- Places the flying half of a spray drone on its spray module when two people lower it by hand, and carries it there.
- Below: a rail 20 mm high with a 6.6 mm hole through it. Rail top is z = 0.
- Above: the frame's underside must rest at z = 2. It is 2 mm thick, with a 13 mm hole over two of the four pins and 14 mm over the others. Above each hole a cell 17 mm wide gives room up to z = 15.5.
- Loads: 300 N down in a hard landing; 600 N sideways, at worst on one pin.
- Docked and undocked often, in dirt and spray.
- 20,000 a year.

People lower the frame by hand, so the pin has to catch it off-centre. Its top is 8 mm wide. In a 13 mm hole that allows 2.5 mm of error, and a 6 mm long cone leads up to the 12 mm shank, with 0.5 mm of play a side.

A foot, 18 mm wide and 2 mm thick, sets the frame's height and carries it. The shank stays cylindrical from z = 2 to 8, past the frame's 2 mm wall, so side loads never act on the cone. There 600 / (12 x 2) = 25 MPa.

All of it is round, so I turn it from 7075-T6 bar in one chucking and face only the foot after parting. The hard alloy resists wear from repeated docking. But it contains copper and pits in spray if left bare, so I have the pin anodised 0.015 mm thick and sealed, after the foot is faced. An M6 thread runs right through, tapped to 6G to leave room for the coat: the screw comes from under the rail, and the top stays free of a head. With 14 mm of height the tip keeps 1.5 mm from the cell's roof.

The model, in CadQuery:

```python
"""Dock pin."""

import cadquery as cq

DOCK_D = 12

DOCK_PIN = [(4, 14), (DOCK_D / 2, 8), (DOCK_D / 2, 2), (9, 2), (9, 0)]  # anodised all over, once the foot is faced

result = (
    cq.Workplane("XZ")
    .polyline([(3, 14), *DOCK_PIN, (3, 0)])
    .close()
    .revolve(360, (0, 0, 0), (0, 1, 0))
)
```
